- Nose deck and gusset of a cargo drone: ties two corner blocks to two side beams and a crossbeam, and carries electronics and covers.
- Datum: aircraft's centre, (x forward, y to both sides), mm.
- Beams, 40 wide, M6 threads: x 258, 273, 288, 303, 336 at y 205; x 453 at y 35 and 105.
- Blocks, M8 threads: (364.6, 189.3), (433.4, 141.1), (386.3, 147.1).
- Holes for 8 mm pins: (387, 224.8), (459.1, 174.3), (320, 205), (453, 124).
- M4 screws: hood (575, 62), (412, 82); hub board (490, 45), (546, 45); radome, radius 73 round (485, 0) at 180° and ±60°.
- Radar M8 (503, 0); computer M5 (594, 34); batteries' M6 (345, 90).
- Batteries pass this level, to x 317, y 176. On the left, cables pass at (478, 14) and (568, 90).
- Peak thrust: each block drives the plate with 17.6 kN through its two pins.
- Outdoors, IP55. 1,000 a year.

The pins set the material. Each of a block's two pins pushes with 8.8 kN on 8 × 4 mm of plate, which is 275 MPa. That is about where 6061 yields; 7075-T6 has nearly twice the strength, so 4 mm is enough.

The outline is a U. Two legs, 40 wide, run back along the side beams to x 248; five M6 hold the plate to each beam. Between them the edge stays at x 322 and y 185, clear of the batteries. Ahead of the crossbeam a tongue reaches x 640 to carry the computer.

Everything is flat, so the plate is laser-cut, with a rounded window of 64 × 132 behind the crossbeam that saves 90 g. Covers and hub board are light, and their M4 threads are tapped straight into the plate, which saves loose nuts. The pin holes are drilled in a jig, since they carry the shear; the screws have clearance. It is anodised against the weather.

The part in CadQuery (millimetres):

```python
"""Front top plate."""

import math
import cadquery as cq

CLEAR = {3: 3.4, 4: 4.5, 5: 5.5, 6: 6.6, 8: 9.0, 10: 11.0, 12: 12.5}
SIDES = (1, -1)
DOWEL_D = 8


def sin(a):
    return math.sin(math.radians(a))


def cos(a):
    return math.cos(math.radians(a))


def tan(a):
    return math.tan(math.radians(a))


def polar(r, a):
    return r * cos(a), r * sin(a)


def corners(x, y):
    return [(x, y), (-x, y), (-x, -y), (x, -y)]


def mirrored(half):
    """An outline from its half on +y."""
    return [*half, *[(x, -y) for x, y in reversed(half) if y]]


SHAFT_XY = 945  # rotor shafts from the middle, along and across
ARM_ANGLE = 55  # arms from the centre line
ARM = 830  # fold pivot to rotor shaft
PIVOT = (SHAFT_XY - ARM * cos(ARM_ANGLE), SHAFT_XY - ARM * sin(ARM_ANGLE))


def at_root(u, v):
    """A place in the frame's front left corner: u along the arm from its pivot, v across it."""
    return PIVOT[0] + u * cos(ARM_ANGLE) - v * sin(ARM_ANGLE), PIVOT[1] + u * sin(ARM_ANGLE) + v * cos(ARM_ANGLE)


FORK_BASE = -70
PLATE_T = 4
BEAM_W = 40
BEAM_Y, CROSS_X = 205, 453
BLOCK_HALF = 56
BLOCK_PORTS = [(-52, 42), (-52, -42), (-74, 0)]  # from the block's face
FACE_OUT, FACE_IN = at_root(FORK_BASE, BLOCK_HALF), at_root(FORK_BASE, -BLOCK_HALF)
BEAM_SCREW_X, CROSS_SCREW_Y = (258, 273, 288, 303, 336), (-105, -35, 35, 105)
BLOCK_DOWELS, BEAM_DOWEL_X, CROSS_DOWEL_Y = [(-10, 44), (-10, -44)], 320, 124
PLATE_LEG = 248
PLATE_EDGE = 322
NOSE_TIP = 640
PLATE_WINDOW = (363, 64, 132)  # saves weight: middle, length, width
HOOD_WELLS = [(575, 62), (575, -62), (412, 82), (412, -82)]
RADAR_X = 485
RADOME_SCREWS = [polar(73, a) for a in (180, 60, -60)]
PACK_X = 161
PACK_Y = 90
PACK_LUG = 184
HUB_X = 518
HUB_POSTS = corners(28, 45)
ROOF_WAY = (478, 14)
NOSE_ROOF_WAY = (568, 90)
DECK_WAY_D = 18
VISION_X = (594, 634)


def shifted(points, x, y=0):
    return [(x + a, y + b) for a, b in points]


def both(points):
    return [(x, s * y) for x, y in points for s in SIDES]


PLATE_BOLTS = both([at_root(FORK_BASE + u, v) for u, v in BLOCK_PORTS])
PLATE_SCREWS = [*both([(x, BEAM_Y) for x in BEAM_SCREW_X]), *[(CROSS_X, y) for y in CROSS_SCREW_Y]]
PLATE_DOWELS = both([*[at_root(FORK_BASE + u, v) for u, v in BLOCK_DOWELS], (BEAM_DOWEL_X, BEAM_Y), (CROSS_X, CROSS_DOWEL_Y)])
UNIT_SCREWS = both([(0, 34)])
RADAR_SCREW_X = 18


def frame_plate(tongue, holes):
    """Gusset and deck in one: it ties both corners of one end to the three beams."""
    edge, inner = BEAM_Y + BEAM_W / 2, BEAM_Y - BEAM_W / 2
    cross_edge = CROSS_X + BEAM_W / 2
    half = [
        *tongue,
        (cross_edge, tongue[-1][1]),
        (cross_edge, FACE_IN[1] + (FACE_IN[0] - cross_edge) / tan(ARM_ANGLE)),
        FACE_OUT,
        (FACE_OUT[0] - (FACE_OUT[1] - edge) / tan(ARM_ANGLE), edge),
        (PLATE_LEG, edge),
        (PLATE_LEG, inner),
        (PLATE_EDGE, inner),
    ]
    middle, length, width = PLATE_WINDOW
    window = cq.Workplane("XY").box(length, width, 4 * PLATE_T).edges("|Z").fillet(14).translate((middle, 0, 0))
    plate = cq.Workplane("XY").polyline(mirrored(half)).close().extrude(PLATE_T).edges("|Z").fillet(4).cut(window)

    for points, d in [(PLATE_BOLTS, CLEAR[8]), (PLATE_SCREWS, CLEAR[6]), (PLATE_DOWELS, DOWEL_D), *holes]:
        plate = plate.faces(">Z").workplane(origin=(0, 0, PLATE_T)).pushPoints(points).hole(d)
    return plate


PACK_LOCKS, CLINCH_D = both([(PACK_X + PACK_LUG, PACK_Y)]), 8.7

result = frame_plate(
    [(NOSE_TIP, 70), (560, 132)],
    [
        # M4 taps
        (HOOD_WELLS, 4),
        (shifted(RADOME_SCREWS, RADAR_X), 4),
        (shifted(HUB_POSTS, HUB_X), 4),
        # plain holes
        (PACK_LOCKS, CLINCH_D),
        ([(RADAR_X + RADAR_SCREW_X, 0)], CLEAR[8]),
        ([ROOF_WAY], 9),
        ([NOSE_ROOF_WAY], DECK_WAY_D),
        (shifted(UNIT_SCREWS, VISION_X[0]), CLEAR[5]),
    ],
)
```
